A wheel housing swivels under the deck of a small robot, endlessly, at up to about 90 rpm and with only a dab of grease. Design its bearing, which also passes the robot's weight to the wheels: 100 N at worst, when someone leans on it.

Datum: the swivel's axis and the deck's underside, heights upward. The fixed ABS deck has a hole 9.0 across at its underside, with a 0.3 lead-in, narrowing by 0.6° a side up to 6.4. The polyamide housing has a hollow neck, 6.0 across at height -5.3, narrowing by 0.6° a side to its top at 6.7. The neck stands in a pocket, 12.5 × 13.5, which turns with it; the pocket's floor is at -5.3, with a 0.3 fillet round the neck, and its rim at -1. A gear turns above, its underside at 7.1. You fit the part from below. 200,000 a year.

Slow turning on polyamide with little grease suits acetal, moulded to size. The bush runs from the pocket's floor at -5.3 up to 6.9, so it is 12.2 long on a 6 mm neck, about twice its width, and the housing can tilt only a little. It stops 0.2 under the gear.

The bore is 6.2 at the bottom and narrows by the neck's own 0.6°, so the draft costs no fit: as moulded, the play is 0.2 everywhere. Within the deck the press fit takes less than 0.05 of it, and the neck still turns freely.

The lower end is the thrust face. Outside its lead-in, which clears the neck's fillet, about 27 mm² remain, so 100 N is 3.7 MPa. A flange 11.6 across and 1.6 thick passes that up to the deck in compression, about 3 MPa, and the press fit carries none of it. The flange also clears the pocket's 12.5 as it turns round.

Above the flange the outside follows the hole's taper, 0.05 larger, and presses in from below.

CAD program (CadQuery, mm):

```python
"""Neck bush. The swivel's bearing. It is pressed up into the deck, and passes the wheels' load from its lower end to its flange under the deck.
Here z counts from the floor, and the deck's underside is at DECK_Z = 32."""

from math import radians, tan
import cadquery as cq

WALL = 1.6
DRAFT = 0.6
LEAD_IN = 0.3
PLAY = 0.2
SNUG = 0.05
TURRET_TOP = 31
TURRET_GAP = 1
NECK_D = 6
THRUST_Z = 26.7
BUSH_TOP = 38.9
NECK_BUSH_D, NECK_FLANGE_D = 9, 11.6
DECK_Z = TURRET_TOP + TURRET_GAP


def turned(points):
    """A round solid about the z axis, from its (radius, height) profile."""
    return cq.Workplane("XZ").polyline(points).close().revolve(360, (0, 0), (0, 1))


slope = tan(radians(DRAFT))
flange_bottom = DECK_Z - WALL
bush_r = (NECK_BUSH_D + SNUG) / 2
bore_r = (NECK_D + PLAY) / 2
mouth_r = bore_r + LEAD_IN

bush = turned([
    (0, THRUST_Z),
    (bush_r - (flange_bottom - THRUST_Z) * slope, THRUST_Z),
    (bush_r, flange_bottom),
    (NECK_FLANGE_D / 2, flange_bottom),
    (NECK_FLANGE_D / 2, DECK_Z),
    (bush_r, DECK_Z),
    (bush_r - (BUSH_TOP - DECK_Z) * slope, BUSH_TOP),
    (0, BUSH_TOP),
])
bush = bush.faces(">Z").edges().chamfer(LEAD_IN)

# A hole with a lead-in at its mouth.
bore = turned([
    (0, THRUST_Z),
    (bore_r, THRUST_Z),
    (bore_r - (BUSH_TOP - THRUST_Z) * slope, BUSH_TOP),
    (0, BUSH_TOP),
])
lead_in = turned([(0, THRUST_Z), (mouth_r, THRUST_Z), (0, THRUST_Z + mouth_r)])

result = bush.cut(bore).cut(lead_in)
```
